Four identical axles cross the mechanism of a hand-closed circuit breaker. Three carry swinging levers; the fourth is the stop that ends the handle's stroke.

Each passes through two 4 mm steel plates with reamed 12 mm holes, their outer faces 60 mm apart. The levers sit on sleeves bored 12 mm, which close by 0.03 mm when the levers are pressed on. They swing up to 90°, greased. On the fourth axle runs a 12.1 mm slot in a gear sector.

Axles go in from the right once both plates stand. Beyond the right plate only 2 mm are free, because a bar slides past; beyond the left plate there are 6 mm.

The stop is bent worst, as it has no sleeve to stiffen it. A pull of 250 N at 209 mm, stopped at 21.5 mm radius, gives 2.4 kN, acting 13 mm to the right of mid-span. Quantity: 8,000 a year.

With 2 mm free on the right, a nut or a thick head is out. The axle has a flat head, 16 mm in diameter and 1.5 mm thick, which clears the sliding bar. On the left, a 9 mm groove takes an E-clip. Between head and groove are 60.2 mm, so the plates are not pinched.

The shank is 11.9 mm. Of the 0.1 mm of play in a sleeve, pressing takes 0.03 mm and zinc about 0.02 mm, and the rest keeps the lever free. It also passes the sector's 12.1 mm slot.

As the stop, the axle bends between plates whose middles are 56 mm apart: 2.4 kN × 41 × 15 / 56 = 26 Nm. On 165 mm³ that is 160 MPa, about half the yield of C45. The groove lies outside the plates, where there is no bending.

It is a plain round part, turned from bar and zinc-plated.

CAD program (OpenSCAD, mm):

```openscad
// Axle.

$fn = 96;

CLIP_GROOVE = 9;  // DIN 6799 for a 12 shaft
CLIP_T = 1.1;
AXLE_D = 12;
AXLE_PLAY = 0.1;  // a hub sleeve closes 0.03 under its lever, and zinc takes 0.02
HOUSING_IN = 26;
HOUSING_T = 4;
HOUSING_OUT = HOUSING_IN + HOUSING_T;

grip = 2 * HOUSING_OUT;
end_play = 0.2;
lead = 0.4;
head_t = 1.5;
collar = 1.5;

head_r = (AXLE_D + 4) / 2;
shaft_r = (AXLE_D - AXLE_PLAY) / 2;
groove_r = CLIP_GROOVE / 2;

// The groove for an E-clip, and the collar behind it.
groove_z = grip + end_play;
collar_z = groove_z + CLIP_T + 0.05;
top = collar_z + collar;

// Steps revolved about z, with a lead-in at both ends.
rotate_extrude()
    polygon([
        [0, -head_t],
        [head_r - lead, -head_t],
        [head_r, -head_t + lead],
        [head_r, 0],
        [shaft_r, 0],
        [shaft_r, groove_z],
        [groove_r, groove_z],
        [groove_r, collar_z],
        [shaft_r, collar_z],
        [shaft_r, top - lead],
        [shaft_r - lead, top],
        [0, top]
    ]);
```
